This piece forms one side of a robot car's box and carries two gearmotors inside. The same piece must serve left and right.

Datum: middle of the outer face, x along the car.
- Motor shafts at x = ±66, at mid-height, in 7.2 mm bosses. Each motor has M3 screws 8.75 above and below its shaft and a 3.9 mm peg 11 mm nearer the middle. The gearboxes lie flat against the inside of this piece, 22.4 mm high, and reach 11.5 mm outboard of the shafts. Optional encoders: M3, 9 mm outboard of the shaft, 9.5 above and below.
- Lid and floor are 35 mm apart. They and the end plates are screwed on with M3 at x = ±40 and ±68.5, 7 mm in from the outer face, and come off for service.
- End plates: inner faces at x = ±83.5, sloping in at 45° from 7.9 mm above and below mid-height.
- Screw heads, 5.6 mm across, hang under the lid at x = ±60, 14 mm in.
- The floor, 1.5 thick, has edge notches 8.4 x 1.7 at x = ±54.

Each motor reacts 0.15 N m, and a skidding wheel tips it by as much. Dry indoor use; 6,000 a year.

A channel gives a flat web for the motors and two flanges for the plates, so I fold it from 1.5 mm 5052-H32, which bends well. Either 0.15 N m over screws 17.5 mm apart is 8.6 N a screw, little for this web.

Sheet this thin holds three turns of M3, too few for repeated service, so each 14 mm flange has four 4.2 mm holes for clinch nuts. They start 1.9 mm from the bend and would distort if cut flat. They are drilled after folding, through both flanges at once, and masked for the powder coat.

The web runs on past the flanges to 166 mm, with chamfered ends that clear the end plates' slopes. Two 8 mm tongues drop into the floor's notches. The lower flange is parted 11 mm wide round each, so the tongue stays straight in folding. Scallops of 3.2 mm radius in the upper flange take the screw heads and so locate the lid. All holes mirror about the middle, so one piece fits both sides.

The encoder holes are tapped M3, drilled 2.5 mm and tapped after the powder coat. A gearbox lies flat behind them, so clearance holes would leave no room for a nut or a head. Three turns hold a light encoder that seldom comes off, with screws that end short of the gearbox.

The model, in build123d:

```python
"""Side rail."""

from build123d import *

SHEET, BEND_R = 1.5, 1.5
M3_CLEAR = 3.4
CLINCH_HOLE = 4.2
M3_TAP = 2.5  # drilled for M3, tapped after the powder coat
CLINCH_EDGE = 4.8  # from an M3 clinch nut's middle to the sheet's edge
WHEELBASE = 132
BOX_W, BOX_L, RAIL_H = 108, 170, 35
BOX_H = RAIL_H + 2 * SHEET
SEAM = 0.5
RAIL_L, RAIL_CHAMFER, RAIL_RELIEF, RAIL_ROUND = BOX_L - 2 * (SHEET + SEAM), 6, 0.8, 1
BOX_SCREW_X, LID_SCREW_Y, END_SCREW_Y = 47, 40, 68.5
FLANGE_W, FLANGE_L, SCALLOP_R = 14, 2 * (END_SCREW_Y + CLINCH_EDGE), 3.2
TONGUE_Y, TONGUE_W, TONGUE_LEAD_IN, TONGUE_PLAY = 54, 8, 0.8, 0.2  # the rails' tongues, in notches of the floor behind the wheels
TONGUE_GAP = TONGUE_W + 2 * SHEET  # in the lower flange, so that the tongue stays straight as it is folded
SHAFT_HOLE = 8
PEG_HOLE = 4.4
PEG_X = 11
MOTOR_BOLTS = 17.5
ENCODER_X, ENCODER_BOLTS = 9, 19  # for optional encoders
PITCH = 2.54
POST_X = 40
POST_Y = 60
SIDES = (1, -1)


def row(ways, pitch=PITCH):
    return [(k - (ways - 1) / 2) * pitch for k in range(ways)]


RAIL_NUTS = [side * along for along in (LID_SCREW_Y, END_SCREW_Y) for side in SIDES]
RAIL_NUT_Z, SCALLOP_Z = BOX_W / 2 - BOX_SCREW_X, BOX_W / 2 - POST_X
RAIL_EAR = RAIL_H / 2 - BEND_R - SHEET - RAIL_RELIEF


def folded(plane, points, thickness, radius):
    """The section of a bent sheet whose outer faces run through the points, turning left."""
    with BuildSketch(plane) as section:
        with BuildLine():
            FilletPolyline(*points, radius=radius + thickness)
            offset(amount=thickness, side=Side.LEFT)
        make_face()
    return section.sketch


def rail_web():
    """The web's outline, with the ears that reach into the end plates."""
    with BuildSketch() as web:
        Rectangle(RAIL_L, 2 * RAIL_EAR)
        chamfer(web.vertices(), RAIL_CHAMFER)
    return web.sketch


def rail_tongues():
    """Two tongues run on from the web's lower edge, at +y, and end just short of the floor's underside."""
    with BuildSketch() as tongues:
        with Locations(*[(x, RAIL_EAR) for x in row(2, 2 * TONGUE_Y)]):
            Rectangle(TONGUE_W, BOX_H / 2 - TONGUE_PLAY - RAIL_EAR, align=(Align.CENTER, Align.MIN))
        chamfer(tongues.vertices().group_by(Axis.Y)[-1], TONGUE_LEAD_IN)
    return tongues.sketch


def rail_holes():
    """The web's holes (x, y, d) for the two gearmotors."""
    holes = [(0, 0, SHAFT_HOLE), (-PEG_X, 0, PEG_HOLE), *[(0, y, M3_CLEAR) for y in row(2, MOTOR_BOLTS)], *[(ENCODER_X, y, M3_TAP) for y in row(2, ENCODER_BOLTS)]]
    return [(end * (WHEELBASE / 2 + x), y, d) for end in SIDES for x, y, d in holes]


half = RAIL_H / 2
with BuildPart() as rail:
    extrude(folded(Plane.YZ, [(-half, FLANGE_W), (-half, 0), (half, 0), (half, FLANGE_W)], SHEET, BEND_R), FLANGE_L / 2, both=True)
    # The lower flange is parted at each tongue
    with Locations((0, RAIL_EAR)), GridLocations(2 * TONGUE_Y, 0, 2, 1):
        Box(TONGUE_GAP, half, FLANGE_W, align=(Align.CENTER, Align.MIN, Align.MIN), mode=Mode.SUBTRACT)
    fillet(rail.edges().filter_by(Axis.Y).group_by(Axis.Z)[-1], RAIL_ROUND)
    extrude(rail_web(), SHEET)
    extrude(rail_tongues(), SHEET)
    for x, y, d in rail_holes():
        with Locations((x, y, SHEET)):
            Hole(d / 2, SHEET)
    with BuildSketch(Plane.XZ):
        with Locations(*[(x, RAIL_NUT_Z) for x in RAIL_NUTS]):
            Circle(CLINCH_HOLE / 2)
    extrude(amount=half, both=True, mode=Mode.SUBTRACT)
    # Scallops in the upper flange take the screw heads under the deck posts, which locate the lid
    with BuildSketch(Plane.XZ):
        with Locations((0, SCALLOP_Z)), GridLocations(2 * POST_Y, 0, 2, 1):
            Circle(SCALLOP_R)
    extrude(amount=half, mode=Mode.SUBTRACT)

result = rail.part
```
